This part joins a gearmotor to the ball screw of a glider's buoyancy pump. Datum: the end face of the screw's shaft, positive toward the motor.

- Screw shaft: 12 mm diameter over its last 19 mm, with a 4 x 4 x 16 key from -17 to -1 mm.
- Gearmotor shaft: 12 mm diameter, starting at +1 mm, with the same key from +3 to +19 mm. The keys stand in line.
- Torque 15 N m, at most 18.5 N m, both ways, at 34 rpm.
- Room: a 50 mm bore, from a lock nut at -24 mm to the gearhead's boss at +26 mm. Beyond +14 mm only 31 mm diameter is free, and beyond +19 mm only 27 mm.
- It must not wander along the shafts. The only access is an 8 mm window over the keys at +11 mm.
- Dry, inside the hull.
- One per vehicle, 100 a year.

Both shafts are 12 mm with keys in line, and their housing aligns them, so a plain rigid sleeve is enough. It is 36 mm long and covers both keys fully.

The keyway's flank sets the material. At 18.5 N m the key pushes with 18,500 / 6 = 3.1 kN on about 1.6 x 12 mm, which is 160 MPa. That comes and goes with every stroke, so I want steel, and 420 stainless resists rust in a damp hull. The outside is 26 mm, which leaves 5.2 mm over the keyway.

It is turned and bored in one setting, then a 4 mm keyway is broached right through. One M4 set screw stands over the motor's key, 28 mm from the screw end, where the window reaches it. It fixes the sleeve to the motor shaft, while the ball screw's end stays free to slide by the small amount that assembly needs.

CAD program (build123d, mm):

```python
"""Coupling. z = 0 is its end on the ball screw, at -17 mm from the brief's datum; z runs toward the motor."""

import math
from build123d import *

SUB = Mode.SUBTRACT
POINT = 0.3  # length of a 118 degree drill point, in diameters


def polar(r, *angles):
    return [(r * math.cos(math.radians(a)), r * math.sin(math.radians(a))) for a in angles]


def radial(r, z, *angles):
    """Hole mouths on a cylinder about z."""
    return [Plane((u, v, z), x_dir=(0, 0, 1), z_dir=(u, v, 0)).location for u, v in polar(r, *angles)]


KEY_B = 4  # width
COUPLING_L = 36
COUPLING_R = 13
COUPLING_SCREW = 28
HUB_KEYWAY = 7.8
COUPLING_TAP = radial(COUPLING_R, COUPLING_SCREW, 0)


def half_section(*corners):
    """The face that is revolved about z, from (radius, z) corners; a third number is the radius of the arc that ends there."""
    with BuildSketch(Plane.XZ) as section:
        with BuildLine():
            for a, b in zip(corners, corners[1:] + corners[:1]):
                RadiusArc(a[:2], b[:2], b[2]) if len(b) > 2 else Line(a[:2], b[:2])
        make_face()
    return section.sketch


def sleeve(bore, outside, z0, z1, edge=0.4):
    """Half section of a ring with broken edges, from its radii."""
    return half_section((bore + edge, z0), (outside - edge, z0), (outside, z0 + edge), (outside, z1 - edge), (outside - edge, z1), (bore + edge, z1), (bore, z1 - edge), (bore, z0 + edge))


def drilled(mouths, d, depth, point=True):
    """Holes down from each mouth."""
    corners = [(0, 0, 0.5), (d / 2, 0, 0.5), (d / 2, 0, -depth), (0, 0, -depth - POINT * d * point)]
    with Locations(*mouths):
        add(Solid.revolve(Face(Wire.make_polygon(corners)), 360, Axis.Z), mode=SUB)


def bored(mouths, d, depth):
    drilled(mouths, d, depth, point=False)


with BuildPart() as coupling:
    revolve(sleeve(6, COUPLING_R, 0, COUPLING_L, 0.5), Axis.Z)
    Box(HUB_KEYWAY, KEY_B, COUPLING_L, align=(Align.MIN, Align.CENTER, Align.MIN), mode=SUB)  # keyway DIN 6885
    bored(COUPLING_TAP, 4, 6)

result = coupling.part
```
